Each outdoor box has two toggle latches, so 100,000 hooks a year are needed to draw its door shut against a foam seal. With the latch shut, and measured behind the joint plane and out from the rim's face, the hook pulls on a round door ridge at (-9.8, 3), 1.2 mm in radius and 28 mm long, and is fixed to a 2.5 mm pin at (22, 2.3) that turns in a lever 30.5 mm wide, whose finger lip must stay free. It carries up to 150 N, must not slip outward off the ridge while loaded, and is laid over and lifted off by hand; the rims of box and door reach 9 mm to either side of the joint plane; the wall behind the rim lies 4.6 mm below the rim's face, and the door's wall, in front of its own rim, 6.8 mm below.

A frame round the lever pulls evenly on both ends of the pin and leaves the lip free. It is 41 mm wide, with a 30.9 mm opening between two 5 mm legs, and is injection moulded in PC-ABS with slides for the opening and the pin holes.

The nose has a ramp that guides it over the ridge, then a seat, and below the seat a lip that tucks 1.4 mm behind the ridge, so the loaded hook cannot slide outward.

The legs are cored from the hidden side with 1.6 mm slots, which leave walls of about 1.7 mm in place of one thick section. They stay solid at the pin, whose bore is 0.03 mm tight and has a lead-in at each mouth. Four shallow grooves over the nose give the fingers grip.

The model, in build123d:

```python
"""Latch hook."""

from math import radians, tan
from build123d import *

EDGE = 0.6
DRAFT = 0.6
FITTING_WIDTH = 41
PLAY = 0.2
FLUTE_WIDTH, FLUTE_DEPTH, FLUTE_RUNOUT, FLUTE_END, FLUTE_FILLET = 4.8, 1.3, 0.6, -1, 0.5
HOOK_PIN = 2.5
BORE_LEAD = 0.4
PIN_GRIP = 0.03  # on the plain shank; the knurl that holds a pin stands 0.3 over its diameter, and isn't drawn
HOOK_PIVOT = (22, 2.3)
RIDGE = (-9.8, 3)
RIDGE_RADIUS = 1.2
CATCH = 1.5
SEAT_PLAY = 0.12  # the gasket springs back by this much past dead centre
HOOK_NOSE, HOOK_TAIL, HOOK_TOP, HOOK_WINDOW, WINDOW_CORNER = -15, 35.5, 8.5, 6, 1
NOSE_TIP, LEG_SOLE, NOTCH_TOP = -6, -4.4, 0.3
HOOK_FLUTES, HOOK_FLUTE_PITCH, HOOK_FLUTE_START = 4, 9, 2.5
HOOK_SECTION = [(HOOK_NOSE, NOSE_TIP, 2.5), (-11, NOSE_TIP, 1.5), (-9.6, NOTCH_TOP, 0.3), (10, NOTCH_TOP, 0.3), (10.3, LEG_SOLE, 2),
                (HOOK_TAIL, LEG_SOLE, 3), (HOOK_TAIL - 0.2, 3.8, 2.5), (13, HOOK_TOP, 100), (HOOK_NOSE + 0.3, HOOK_TOP, 4)]
SEAT = RIDGE[0] - RIDGE_RADIUS - SEAT_PLAY
THROAT_SECTION = [(-13.2, -8, 0), (SEAT + CATCH, NOTCH_TOP, 1), (SEAT + CATCH, 1.5, 0), (SEAT, 1.7, 0.6), (SEAT, 4.7, 1),
                  (HOOK_WINDOW, 5, 0), (HOOK_WINDOW, 10, 0), (70, 11, 0), (70, -9, 0)]
LEG_SLOT, LEG_PITCH = 1.6, 36
LEG_SLOT_SECTION = [(-12.8, -7, 0), (18.7, -7, 0), (18.5, 4, 1), (5, 5.5, 10), (-12.6, 5.5, 2)]
LEVER_WIDTH = 30.5


def bar(section, width, knuckle=None, pull=None, edge=0):
    """A section and its knuckle (centre, radius) drawn out along z; its ends are drafted from the plane pull, or rounded by edge."""
    with BuildPart() as block:
        with BuildSketch():
            with BuildLine():
                FilletPolyline([c[:2] for c in section], radius=[c[2] for c in section], close=True)
            make_face()
            if knuckle:
                with Locations(knuckle[0]):
                    Circle(knuckle[1])
        extrude(amount=width / 2, both=True)
        ends = faces().filter_by(Plane.XY)
        if pull:
            draft(ends, pull, DRAFT)
        if edge:
            fillet(ends.edges(), edge)
    return block.part


def pin_bore(at, pin, width):
    """The tight bore for a pin, with a lead-in at each mouth."""
    r, end = (pin - PIN_GRIP) / 2, width / 2
    half = [(0, end), (r + BORE_LEAD, end), (r, end - BORE_LEAD)]
    with BuildPart() as bore:
        with BuildSketch(Plane.XZ):
            Polygon(*[(x, -z) for x, z in half], *half[::-1], align=None)
        revolve(axis=Axis.Z)
    return Pos(at) * bore.part


def flutes(section, start, way, count, pitch):
    """Grip grooves that begin round at x = start, follow the section and run out over its end."""
    half, reach = FLUTE_WIDTH / 2, 25
    flare = half + reach * tan(radians(DRAFT))
    with BuildPart() as flute:
        with BuildSketch(Plane.XZ.offset(-FLUTE_END)):
            Polygon((start, way * half), (start, -way * half), (start + way * reach, -way * flare), (start + way * reach, way * flare), align=None)
            fillet(vertices().sort_by_distance((start, 0))[:2], half - 0.1)
        extrude(amount=FLUTE_END - HOOK_TOP - 1, taper=-DRAFT)
        add(Pos(-way * FLUTE_RUNOUT, -FLUTE_DEPTH) * bar(section, FITTING_WIDTH), mode=Mode.SUBTRACT)
        fillet(edges(Select.LAST).filter_by(lambda edge: edge.center().Y > FLUTE_END + 0.1), FLUTE_FILLET)
    return [Pos(0, 0, (n - (count - 1) / 2) * pitch) * flute.part for n in range(count)]


def hook_throat():
    """The window for the lever, running on under the web to the seat for the ridge."""
    return bar(THROAT_SECTION, LEVER_WIDTH + 2 * PLAY, pull=Plane.YZ.reverse())


with BuildPart() as hook:
    add(bar(HOOK_SECTION, FITTING_WIDTH, edge=EDGE))
    add(flutes(HOOK_SECTION, HOOK_FLUTE_START, -1, HOOK_FLUTES, HOOK_FLUTE_PITCH), mode=Mode.SUBTRACT)
    add(hook_throat(), mode=Mode.SUBTRACT)
    fillet(edges().filter_by(Axis.Y).filter_by_position(Axis.X, HOOK_WINDOW - PLAY, HOOK_WINDOW + PLAY), WINDOW_CORNER)
    # The legs are cored from below
    with Locations((0, 0, LEG_PITCH / 2), (0, 0, -LEG_PITCH / 2)):
        add(bar(LEG_SLOT_SECTION, LEG_SLOT, pull=Plane.XZ.reverse()), mode=Mode.SUBTRACT)
    add(pin_bore(HOOK_PIVOT, HOOK_PIN, FITTING_WIDTH), mode=Mode.SUBTRACT)

result = hook.part
```
